Three parallel rods guide the lifting wrist of a robot arm; 150 are needed a year. Each slides in a linear ball bushing of 10 mm bore. The bushings sit in a fixed stack 59 mm high. Below it the rods carry the wrist plate, which has sockets 10 mm wide and 1.5 mm deep; above it they carry the cage plate, with sockets 2 mm deep. Both plates have screw holes for M4 on the rod's axis. The lift travels 100 mm, and 3 mm rubber pads at both ends of the stack stop it, with about 1.5 mm to spare in all. At full extension 105 mm of rod is free, and swinging the arm pushes sideways with about 10 N, up to 100 mm below the wrist plate. The rods run for hours a day, uncovered, in a clean room.

Balls rolling on a rod need a hard, ground surface, so this is hardened shafting in the 10 mm size of the bushings, 0.01 mm under nominal.

Its length follows from the stack: 59 + 100 of travel + 6 for the pads + 1.5 to spare + 3.5 in the sockets = 170 mm.

Each rod takes a third of the 10 N. As a plain cantilever it would bend by 3.3 × (105³ / 3 + 100 × 105² / 2) / (206,000 × 491) = 0.03 mm at the wrist plate, so the diameter is ample.

Only the skin is hard. The core can be drilled and tapped, M4 and 12 mm deep at both ends, so a screw pulls each end face square against its socket's floor. A 0.5 mm chamfer leads the rod into sockets and bushings. The bar is cut to length and otherwise left as bought, ground and chromed.

CAD program (CadQuery, mm):

```python
"""Guide rod."""

import cadquery as cq

PITCH = {2: 0.4, 2.5: 0.45, 3: 0.5, 4: 0.7, 5: 0.8, 6: 1}
ROD_D = 10
ROD_LENGTH = 170


def tapped(m, depth):
    """Blind threads, drilled two pitches deeper."""
    core, drilled = m - PITCH[m], depth + 2 * PITCH[m]
    return (
        cq.Workplane("XZ")
        .polyline(
            [
                (0, 0),
                (m / 2, 0),
                (m / 2, -depth),
                (core / 2, -depth),
                (core / 2, -drilled),
                (0, -drilled - 0.3 * core),
            ]
        )
        .close()
        .revolve(360, (0, 0), (0, 1))
    )


d = ROD_D - 0.01  # g6 shafting
thread = tapped(4, 12)

result = (
    cq.Workplane("XY")
    .circle(d / 2)
    .extrude(ROD_LENGTH)
    .faces("<Z or >Z")
    .chamfer(0.5)
    .cut(thread.mirror("XY"))
    .cut(thread.translate((0, 0, ROD_LENGTH)))
)
```
